Where a drone's leg meets its skid, a sleeve passes the landing load from one to the other, up to 3.1 kN. The skid is a 50 mm aluminium tube, straight but for its upturned front end, that slides through it rear end first, and is held by two level M5 cross bolts, 17.5 mm to each side of the leg's axis. An aluminium socket of 55 mm tube for the leg joins it for good on top, square to the skid's length and leaning 20 degrees from upright. The joint lives outdoors in wet and mud, and 200 are needed a year.

A lasting joint to an aluminium socket is best welded, so the sleeve is 6061 tube of 55 mm, the socket's own size, which gives the two an even saddle joint.

Welding pulls a thin tube out of round. The sleeve is therefore faced first, and drilled and bored to 50.4 mm only after the socket is on. That leaves 0.4 mm over the skid and a 2.3 mm wall. A 1 mm chamfer at each end of the bore leads the tube in.

At 72 mm long it reaches 8.5 mm past the 55 mm socket at both ends, which is room for the weld. The bolt holes are 5.5 mm, drilled through each wall from its own side, with 18.5 mm from their centres to the ends. On the side to which the socket leans, its edge passes only 6 mm from their centres. An M5 nut reaches 4.6 mm, so a 3 mm weld runs 1.6 mm under it and would tilt it. The weld also ends less than 0.3 mm from the holes' edges, and would melt them if they were there before it. After welding, both places on that side are therefore spot-faced 10 mm across, 27.5 mm from the sleeve's axis, and only then drilled. The cutter passes the socket by 1 mm and takes off only the weld that stands proud. That thins the weld over some 8 mm at each hole, of nearly 200 mm around the socket. The model is of the sleeve without its weld, so the spot-faces cut nothing from it.

The model, in FreeCAD:

```python
"""Skid sleeve, about its middle: z runs along the skid, x along the cross bolts, and y points up."""

import FreeCAD as App
import Part
from FreeCAD import Vector

CLEAR = {2.5: 2.9, 3: 3.4, 4: 4.5, 5: 5.5, 6: 6.6, 8: 9}
LEAD_IN = 0.5
TEE_D = 55
TEE_BORE = 50.4
SLEEVE_L = 72
CROSS_BOLTS = 35


def ring(outer, inner, z0, z1):
    tube = Part.makeCylinder(outer / 2, z1 - z0, Vector(0, 0, z0))
    return tube.cut(Part.makeCylinder(inner / 2, z1 - z0, Vector(0, 0, z0)))


def cross_holes(heights):
    """Each wall of a tee's tube is drilled from its own side."""
    return [
        Part.makeCylinder(CLEAR[5] / 2, TEE_D - TEE_BORE, Vector(side * TEE_D / 2, 0, z), Vector(-side, 0, 0))
        for side in (-1, 1)
        for z in heights
    ]


# Drilled after welding; on the side to which the socket leans, the weld is first spot-faced 10 across, level with the tube at TEE_D / 2
SLEEVE_HOLES = cross_holes((-CROSS_BOLTS / 2, CROSS_BOLTS / 2))

sleeve = ring(TEE_D, TEE_BORE, -SLEEVE_L / 2, SLEEVE_L / 2)
bore_edges = [e for e in sleeve.Edges if isinstance(e.Curve, Part.Circle) and abs(e.Curve.Radius - TEE_BORE / 2) < 0.01]
sleeve = sleeve.makeChamfer(2 * LEAD_IN, bore_edges)
sleeve = sleeve.cut(SLEEVE_HOLES)

result = sleeve
Part.show(result)
```
